A driverless stacker needs a floor to its chassis that ties the frame together and carries the bumper; 400 a year. With x from the truck's centre, y from the fork heel (negative toward the nose) and z from the floor, its top is at z 50. On it stand a bulkhead at y -250 to -230, webs at x ±185 to ±205 and side plates at x ±380 to ±400, all steel and permanent, and the two legs butt against its rear edge from x ±196 to ±400. The bumper is held by M8 screws at (±210, -497), (±419, -350) and (±419, -255), and its rail hangs outside x ±461 and a bowed front, which runs from y -537 at the centre back to y -525 at x ±190. At this height the steered drive unit sweeps a radius of 121 mm about (0, -330), and each swivelling castor 84 mm about (±293, -338). It takes bumps at walking pace, and fitters reach its edges.

The frame above is welded on, so this is a flat plate of weldable S355, 25 mm thick, laser-cut with its drive and castor openings. The eight small holes are drilled: at about a quarter of the plate's thickness they are too narrow for a clean laser cut. The outline has a flat nose, two 10° facets and round corners. It reaches x ±433 and y -515, which puts 10 mm of steel outside the side bumper threads and stays clear of the rail.

The drive opening has a radius of 140 mm, 19 more than the unit sweeps. It breaks through the rear edge and leaves a 45 mm strip across the nose. The castor openings have a radius of 88 mm, 4 more than the sweep. Between drive and castor openings, 65 mm of plate remains to carry each web.

The six M8 threads go right through, so they can be tapped and cleaned from either side. Two 6.6 mm holes at (±195, -420) hold the plate down while its edges are broken, and the webs cover them afterwards.

The model, in build123d:

```python
"""Base plate."""

import math
from build123d import *

UP = (0, 0, 1)
LEFT = (-1, 0, 0)
RIGHT = (1, 0, 0)
FRONT = (0, -1, 0)
REAR = (0, 1, 0)
SIDES = (-1, 1)
BODY_X, BODY_FRONT, BODY_REAR = 403, -485, -140  # half width, nose, rear edge of the side panels
CREASE_X, FACET, CORNER_R, CREASE_R = 187, 10, 100, 40  # flat nose, angle of the facets beside it, radii
SKIRT_TOP, SKIRT_T, PANEL_T, SEAM = 234, 5, 3, 2
SKIRT_OUT = SKIRT_T - PANEL_T
SHELL_WALL = 3
COVER_FOOT = SKIRT_TOP + SEAM
BAND_BACK = 44  # the band under the deck stands back from the nose
COVER_EDGE = [(-350, COVER_FOOT), (-324, 1179), (-208, 1203)]  # the front cover's seam with the side panel, y and z
DECK_TOP = 1354
GRILLE_Y = -281
GRILLE_Z = 1088
GRILLE_SCREWS = 50
INLET_X = -138
INLET_Z = 615
INLET_FAN = (120, 25)
INLET_SCREWS = 105
CHARGE_Y, CHARGE_Z, CHARGE_BLOCK = -256, 490, (166, 110, 15)
BAR_T = 8
BAR_PITCH = 52
BAR_SCREW_PITCH = 45
PILLAR = 45
LUG_T = 3
APRON_T = 6
SCANNER_OUT = 136
SCANNER_W = 60
ROOF_Z = 200
ROOF_T = 6
BRACKET_T = 4
POST_D = 60
POST_Y = -259
POST_FRONT = POST_Y - POST_D / 2
CONSOLE_REAR = POST_FRONT - 1  # the trimmed edge stays clear of the post
CONSOLE_FOOT = DECK_TOP + SEAM
CONSOLE_DEEP = 98
CONSOLE_TILT = 4
SCREEN_UP = 211
BUTTON_PITCH = 59
BOSS_X = (1.5 * BUTTON_PITCH, 151)
BOSS_Z = (1412, 1655)
HEAD_FOOT = 1835
HEAD_FLOOR, HEAD_FLOOR_T = HEAD_FOOT + 2, 4
HEAD_BLOCK_X = 168
HEAD_BLOCK_Y = (-405, -253)
CAMERA_Y, CAMERA_PLATE = -378, (120, 70, 12)
SPOT_Y = -402
SPOT_Z = 1810
SPOT_W = 24
SPOT_LUG_T = 4
BASE_Z, BASE_T, BASE_RIM = 25, 25, 30
BASE_TOP = BASE_Z + BASE_T
WALL_REAR, WALL_T = -230, 20  # the bulkhead
WALL_Y = WALL_REAR - WALL_T
WEB_X = 185
LEDGE_Z, LEDGE_T, LEDGE_FRONT = 295, 25, -420
CROWN_Z, FOOT_T, FOOT_X = 1286, 12, 100  # top plate, and the tower's foot on it
CROWN_TOP = CROWN_Z + WALL_T
SHELF_Z, SHELF_T = 686, 15
CASTOR_X = 293
CASTOR_Y = -338
CASTOR_H = 130
CASTOR_HOLES = (80, 60)
LID_T = 5
FORK_X = 255
FORK_TOP = 86
FORK_H = 60
FORK_LOW = FORK_TOP - FORK_H
LEG_W = 118
LEG_T = 50
LEG_SLOT = 92
BOGIE_Y = 550
BOGIE_Z = FORK_LOW + LEG_T / 2
BOGIE_PIN = 22
LIFT = 1600
STROKE = (LIFT - FORK_TOP) / 2
CHANNEL_D = 100
OUTER_Y = WALL_REAR + CHANNEL_D / 2
EYE_X = 387
EYE_T = 12
EYE_SCREW_Z = (1200, 1240)
EYE_Y = OUTER_Y + (CHANNEL_D + EYE_T) / 2
CARRIAGE_T = 15
CHEEK_X = 290
CHEEK_T = 20
HOOD_Y = (-16, -82)
HOOD_T = 4
PALLET_EYE_Z = 115
RAM_Y, BRIDGE_TOP, BRIDGE_SHOULDER = -140, 295, 120
ROD_D = 40
BASE_H = 45
BASE_SPIGOT = 8
PISTON_H = 50
BARREL_Z = BRIDGE_TOP + BASE_H
PISTON_Z = BARREL_Z + BASE_SPIGOT
GLAND_Z = PISTON_Z + PISTON_H + STROKE
NECK_Z = GLAND_Z + 5
ROD_TOP = 1270
BEAM_X = 130
BEAM_Z = NECK_Z + 5
BEAM_T = 50
SHEAVE_Z = 1297
WIRE_X = -150
DRIVE_Y = -330
WHEEL_D = 230
PLATE_Z = LEDGE_Z + LEDGE_T
PLATE_T = 20
PLATE_TOP = PLATE_Z + PLATE_T
SLEW_D = 210
SLEW_W = 25
SLEW_INNER_PCD = 112
SLEW_OUTER_PCD = 187
SLEW_SEAT = (SLEW_D + 0.05, 2)  # the recess that centres the bearing on motor and pinions
SLEW_Z = PLATE_Z + SLEW_SEAT[1] - SLEW_W
MODULE = 2.5
RING_TEETH = 100
PINION_TEETH = 20
RING_HUB = 25
RING_Z = SLEW_Z - RING_HUB
PINION_X, PINION_Z = MODULE * (RING_TEETH + PINION_TEETH) / 2, RING_Z - 2
MOTOR_H = 210
BRAKE_H = 48.4
BRAKE_PCD = 112
BRAKE_Z = PLATE_TOP + MOTOR_H
BATTERY, BATTERY_X = (520, 185, 310), -60
BATTERY_Z = SHELF_Z + SHELF_T
PACK_X = 302
PACK_Z = 600
TRAY_Z, TRAY, TRAY_OFF = 1150, (700, 250, 6), 15
TRAY_Y = WALL_Y - TRAY_OFF - TRAY[2]
BOARD, BOARD_HOLES, BOARD_X, BOARD_Z, BOARD_OFF = (140, 100, 2), (128, 88), -50, 1090, 10
CLAMP_Y = -178
CLAMP_Z = 480


def tan(degrees):
    return math.tan(math.radians(degrees))


def seat(x, y, z, way=UP):
    """A place on a face, with z pointing out of it."""
    way = Vector(way).normalized()
    side = Vector(REAR if abs(way.X) > 0.9 else RIGHT)
    return Location(Plane((x, y, z), side - way * way.dot(side), way))


def grid(place, dx, dy, z=0):
    return [place * Pos(x, y, z) for x in sorted({-dx / 2, dx / 2}) for y in sorted({-dy / 2, dy / 2})]


def circle(place, d, count, start=0, step=None):
    return [place * Rot(0, 0, start + k * (step or 360 / count)) * Pos(d / 2, 0, 0) for k in range(count)]


def within(place, seats):
    """Seats in the coordinates of the piece that stands at place."""
    return [place.inverse() * s for s in seats]


def sunk(seats, depth):
    return [s * Pos(0, 0, -depth) for s in seats]


def level(z):
    return Plane.XY.offset(z)


def console_face(inset=0):
    return Plane((0, CONSOLE_REAR - CONSOLE_DEEP, CONSOLE_FOOT), RIGHT, (0, -1, tan(CONSOLE_TILT))).offset(-inset)


FLIP = Rot(180, 0, 0)
DRIVE = Pos(0, DRIVE_Y, 0)
AXLE = seat(0, DRIVE_Y, WHEEL_D / 2, RIGHT)
MOTOR, BRAKE = DRIVE * Pos(0, 0, PLATE_TOP), DRIVE * Pos(0, 0, BRAKE_Z)
STEERER, ANGLE_ENCODER = (DRIVE * Pos(s * PINION_X, 0, PLATE_TOP) for s in SIDES)
LID = DRIVE * Pos(0, 0, PLATE_Z - TRAY_OFF)
LID_SEATS = grid(LID * Pos(0, 65) * FLIP, 230, 0)
MESH = Rot(0, 0, 180 / PINION_TEETH)
PINIONS = [DRIVE * Pos(s * PINION_X, 0, PINION_Z) * MESH for s in SIDES]
FORKS = [Pos(s * FORK_X, 0, 0) for s in SIDES]
CASTORS = [Pos(s * CASTOR_X, CASTOR_Y, CASTOR_H) for s in SIDES]
CORNER_X = BODY_X - CORNER_R
CORNER_Y = BODY_FRONT + (BODY_X - CREASE_X) * tan(FACET) + CORNER_R * tan(45 - FACET / 2)
CORNERS = [Pos(s * CORNER_X, CORNER_Y, 0) * Rot(0, 0, s * (45 + FACET / 2)) for s in SIDES]  # -y points out of the corner
SCANNERS = [c * Pos(0, -SCANNER_OUT, 0) for c in CORNERS]
COVER_SEATS = [seat(s * 245, BODY_FRONT + BAND_BACK + (245 - CREASE_X) * tan(FACET), 1263, (s * tan(FACET), -1, 0)) for s in SIDES]
WING_SEATS = [seat(s * (BODY_X + 0.57), -290, 1270, (s, 0, 0)) for s in SIDES]
DECK_SEATS = [seat(s * x, y, DECK_TOP) for s in SIDES for x, y in ((290, -266), (235, -355))]
GRILLES = [seat(s * BODY_X, GRILLE_Y, GRILLE_Z, (s, 0, 0)) for s in SIDES]
CHARGER = seat(-BODY_X, CHARGE_Y, CHARGE_Z, LEFT)
BARS = grid(CHARGER, 0, BAR_PITCH, CHARGE_BLOCK[2])
PILLARS = [b * Pos(-BAR_SCREW_PITCH / 2, 0) for b in BARS]
LUGS = [p * FLIP for p in sunk(PILLARS, PILLAR)]
INLET = seat(INLET_X, WALL_Y, INLET_Z, FRONT)
SCREEN = console_face().location * Pos(0, SCREEN_UP, 0)
CONSOLE_BOSSES = [seat(s * x, POST_FRONT - PANEL_T, z, FRONT) for x, z in zip(BOSS_X, BOSS_Z) for s in SIDES]
HEAD_BOSSES = [Pos(s * HEAD_BLOCK_X, y, HEAD_FLOOR + HEAD_FLOOR_T) * Rot(0, 0, 90 - 90 * s) for s in SIDES for y in HEAD_BLOCK_Y]
CAMERA_BED = Pos(0, CAMERA_Y, HEAD_FLOOR + HEAD_FLOOR_T)
CAMERA = CAMERA_BED * Pos(0, 0, CAMERA_PLATE[2])
SPOT = Pos(0, SPOT_Y, SPOT_Z)
TRAY_SEATS = grid(seat(0, TRAY_Y, TRAY_Z, FRONT), TRAY[0] - 24, TRAY[1] - 24)
BOARD_PLACE = seat(BOARD_X, TRAY_Y - BOARD_OFF, BOARD_Z, FRONT)
HEIGHT_ENCODER = Pos(WIRE_X, RAM_Y, BRIDGE_SHOULDER)
CLAMPS = [seat(BEAM_X, CLAMP_Y, BEAM_Z, RIGHT), seat(CHEEK_X - CHEEK_T, CLAMP_Y, CLAMP_Z, LEFT) * Rot(0, 0, 180)]
BASE_HOLDS = [Pos(s * (WEB_X + WALL_T / 2), LEDGE_FRONT, BASE_TOP) for s in SIDES]  # tooling holes, covered by the webs
EAR, EAR_T, WASHER_T = 14, 4, 1.6
UNITS = {  # bought boxes with two ears: place, width, height, depth, screw size, sockets on the face
    "Traction controller": (seat(-280, WALL_Y, 550, FRONT), 130, 180, 70, 6, 7),
    "Main contactor": (seat(342, WALL_Y, 975, FRONT), 40, 56, 70, 4, 2),
    "Pump contactor": (seat(342, WALL_Y, 912, FRONT), 40, 56, 70, 4, 2),
    "Fuse holder": (seat(262, WALL_Y, 955, FRONT), 40, 90, 40, 4, 2),
    "Computer": (seat(-225, TRAY_Y, 1190, FRONT), 180, 130, 70, 4, 7),
    "Converter": (seat(-225, TRAY_Y, 1070, FRONT), 150, 70, 40, 4, 6),
    "Safety controller": (seat(232, TRAY_Y, 1205, FRONT), 171, 90, 50, 4, 18),
    "Steering controller": (seat(250, TRAY_Y, 1095, FRONT), 130, 90, 45, 4, 8),
    "Branch fuse holder": (seat(95, TRAY_Y, 1134, FRONT), 100, 44, 30, 4, 5),
    "Radio": (seat(100, TRAY_Y, 1070, FRONT), 100, 70, 30, 4, 3),
    "Carriage node": (seat(190, HOOD_Y[0] - HOOD_T, 620, FRONT), 130, 60, 20, 4, 4),
    "Pallet sensor": (seat(0, -CARRIAGE_T, PALLET_EYE_Z, FRONT), 100, 60, 40, 4, 0),
}


def ear_seats(*names):
    return [s for place, w, h, *_ in map(UNITS.get, names) for s in grid(place, w + EAR, h - 20 if h > 70 else 0, EAR_T)]


ON_WALL = ["Main contactor", "Pump contactor", "Fuse holder"]
ON_TRAY = ["Computer", "Converter", "Safety controller", "Steering controller", "Branch fuse holder", "Radio"]
CAP, BUTTON, SUNK, GRUB, HEX = "ISO4762", "ISO7380", "ISO10642", "ISO4026", "ISO4017"
SCREWS = {  # standard, size, length, seats
    "Castor screw": (CAP, 8, 16, [s for c in CASTORS for s in grid(c * FLIP, *CASTOR_HOLES, 6)]),
    "Bogie set screw": (GRUB, 6, 12, [f * seat((LEG_W + LEG_SLOT) / 4, BOGIE_Y, BOGIE_Z + BOGIE_PIN / 2 + 12) for f in FORKS]),
    "Drive plate screw": (CAP, 12, 40, [MOTOR * Pos(s * 226, y, 0) for s in SIDES for y in (-55, 0, 55)]),
    "Slewing screw": (CAP, 8, 30, circle(DRIVE * Pos(0, 0, SLEW_Z + 8.6) * FLIP, SLEW_OUTER_PCD, 12, 15)),
    "Guard screw": (BUTTON, 6, 12, sunk(LID_SEATS, -LID_T)),
    "Ring gear screw": (CAP, 8, 30, circle(DRIVE * Pos(0, 0, RING_Z + 10) * FLIP, SLEW_INNER_PCD, 12)),
    "Gearbox screw": (CAP, 10, 30, circle(DRIVE * Pos(0, 0, RING_Z - 12) * FLIP, 214, 6, 70, 44)),
    "Wheel screw": (CAP, 10, 30, circle(AXLE * Pos(0, 0, 6) * FLIP, 76, 5)),
    "Motor screw": (CAP, 8, 25, circle(MOTOR * Pos(0, 0, 12), 182, 6)),
    "Brake screw": (CAP, 6, 60, circle(BRAKE * Pos(0, 0, BRAKE_H), BRAKE_PCD, 3, 90)),
    "Motor encoder screw": (CAP, 4, 10, grid(BRAKE, 72, 0, BRAKE_H + 3)),
    "Flange screw": (CAP, 6, 25, [s for unit in (STEERER, ANGLE_ENCODER) for s in grid(unit, 70, 84, 10)]),
    "Pinion screw": (CAP, 6, 16, [p * Pos(0, 0, -2) * FLIP for p in PINIONS]),
    "Anchor beam screw": (CAP, 12, 40, [seat(x, WALL_Y, BEAM_Z + BEAM_T / 2, FRONT) for x in (-105, -48, -16, 16, 48, 105)]),
    "Crosshead set screw": (GRUB, 8, 10, [seat(0, RAM_Y + ROD_D / 2 + 10, ROD_TOP - 8, REAR), seat(0, RAM_Y + 22.5, SHEAVE_Z, REAR)]),
    "Height encoder screw": (CAP, 4, 10, grid(HEIGHT_ENCODER, 72, 0, EAR_T)),
    "Power pack screw": (CAP, 8, 20, grid(seat(PACK_X - 12, WALL_Y - 8, PACK_Z + 32, FRONT), 156, 44)),
    "Battery screw": (CAP, 8, 20, grid(seat(BATTERY_X, WALL_Y - EAR_T, BATTERY_Z + 110, FRONT), BATTERY[0] + 30, 140)),
    "Controller screw": (CAP, 6, 16, ear_seats("Traction controller")),
    "Contactor screw": (CAP, 4, 10, ear_seats(*ON_WALL)),
    "Unit screw": (CAP, 4, 10, ear_seats(*ON_TRAY)),
    "Node screw": (CAP, 4, 8, ear_seats("Carriage node")),
    "Pallet sensor screw": (CAP, 4, 10, ear_seats("Pallet sensor")),
    "Clamp screw": (CAP, 4, 12, [s for c in CLAMPS for s in grid(c * Pos(0, 35), 17, 0, EAR_T)]),
    "Inlet fan screw": (CAP, 4, 35, grid(INLET, INLET_SCREWS, INLET_SCREWS, INLET_FAN[1])),
    "Eye screw": (CAP, 8, 20, [seat(s * EYE_X, EYE_Y + EYE_T / 2, z, REAR) for s in SIDES for z in EYE_SCREW_Z]),
    "Tray screw": (BUTTON, 6, 12, TRAY_SEATS),
    "Board screw": (CAP, 3, 6, grid(BOARD_PLACE, *BOARD_HOLES, BOARD[2])),
    "Tower screw": (CAP, 10, 30, grid(Pos(0, -290, CROWN_TOP + FOOT_T), 2 * FOOT_X - 36, 48)),
    "Console screw": (BUTTON, 4, 10, [b * FLIP for b in sunk(CONSOLE_BOSSES, PANEL_T)]),
    "Screen screw": (BUTTON, 4, 10, grid(SCREEN * FLIP, 276, 130, SHELL_WALL)),
    "Head screw": (BUTTON, 4, 10, [b * FLIP for b in sunk(HEAD_BOSSES, HEAD_FLOOR_T)]),
    "Camera plate screw": (CAP, 4, 16, grid(CAMERA, 104, 50)),
    "Camera screw": (CAP, 4, 10, grid(CAMERA, 72, 0, EAR_T)),
    "Spot screw": (BUTTON, 6, 12, [SPOT * seat(s * (SPOT_W / 2 + SPOT_LUG_T), 0, 0, (s, 0, 0)) for s in SIDES]),
    "Skirt screw": (BUTTON, 8, 16, [seat(s * 157, BODY_FRONT - SKIRT_OUT, z, FRONT) for s in SIDES for z in (78, 170)]
                    + [seat(s * (BODY_X + SKIRT_OUT), OUTER_Y, z, (s, 0, 0)) for s in SIDES for z in (98, 201)]),
    "Roof screw": (BUTTON, 4, 10, [s for place in SCANNERS for s in grid(place, 0, 30, ROOF_Z + ROOF_T)]),
    "Scanner screw": (BUTTON, 4, 10, [place * seat(s * (SCANNER_W / 2 + BRACKET_T), y, 158, (s, 0, 0)) for place in SCANNERS for s in SIDES for y in (-15, 15)]),
    "Bumper screw": (BUTTON, 8, 20, [seat(s * x, y, BASE_TOP + APRON_T) for s in SIDES for x, y in ((210, -497), (419, -350), (419, -255))]),
    "Panel screw": (BUTTON, 6, 12, [seat(s * BODY_X, -305, z, (s, 0, 0)) for s in SIDES for z in (275, 665, 1150)]),
    "Grille screw": (BUTTON, 4, 10, [s for g in GRILLES for s in grid(g, GRILLE_SCREWS, GRILLE_SCREWS)]),
    "Charge block screw": (CAP, 4, 16, grid(CHARGER, 104, 0, 7)),
    "Contact screw": (SUNK, 6, 20, [b * Pos(x, 0, BAR_T) for b in BARS for x in (-BAR_SCREW_PITCH, 0, BAR_SCREW_PITCH)]),
    "Terminal screw": (HEX, 8, 16, sunk(LUGS, -LUG_T - 2)),
    "Cover screw": (BUTTON, 6, 12, sunk(COVER_SEATS + WING_SEATS, -WASHER_T)),
    "Deck screw": (BUTTON, 6, 12, sunk(DECK_SEATS, -WASHER_T)),
}
CLEARANCE = {3: 3.4, 4: 4.5, 6: 6.6, 8: 9, 10: 11, 12: 13.5}


def holes(places, d, depth):
    with Locations(*places):
        Hole(d / 2, depth)


def tapped(name, depth=None, place=Pos()):
    """Threads for those screws; right through a plate unless a depth under the head is given."""
    _, d, length, places = SCREWS[name]
    holes(within(place, places), d, depth or length + 12)


def mirrored(*half):
    """The corners of a symmetric outline, from those of its right half."""
    return [*half, *((-x, y) for x, y in reversed(half) if x)]


def plan(inset=0, rear=BODY_REAR, crease=CREASE_R, splay=0):
    """The body seen from above: flat nose, two facets, round corners, and sides that may splay from the cover's seam."""
    x, y = BODY_X - inset, BODY_FRONT + inset
    nose, seam = CREASE_X - inset * tan(FACET / 2), COVER_EDGE[0][0]
    corner = (y + (x - nose - seam * tan(splay)) * tan(FACET)) / (1 - tan(splay) * tan(FACET))
    with BuildSketch(mode=Mode.PRIVATE) as outline:
        Polygon(*mirrored((nose, y), *((x + (v - seam) * tan(splay), v) for v in (corner, rear))), align=None)
        fillet(outline.vertices().group_by(Axis.Y)[1], CORNER_R - inset)
        fillet(outline.vertices().group_by(Axis.Y)[0], crease - inset)
    return outline.sketch


with BuildPart() as plate:
    with BuildSketch(level(BASE_Z)):
        add(plan(-BASE_RIM, WALL_REAR))
        with Locations((0, DRIVE_Y)):
            Circle(140, mode=Mode.SUBTRACT)
        with Locations(*[(s * CASTOR_X, CASTOR_Y) for s in SIDES]):
            Circle(88, mode=Mode.SUBTRACT)
    extrude(amount=BASE_T)
    tapped("Bumper screw")
    holes(BASE_HOLDS, CLEARANCE[6], BASE_T)

result = plate.part
```
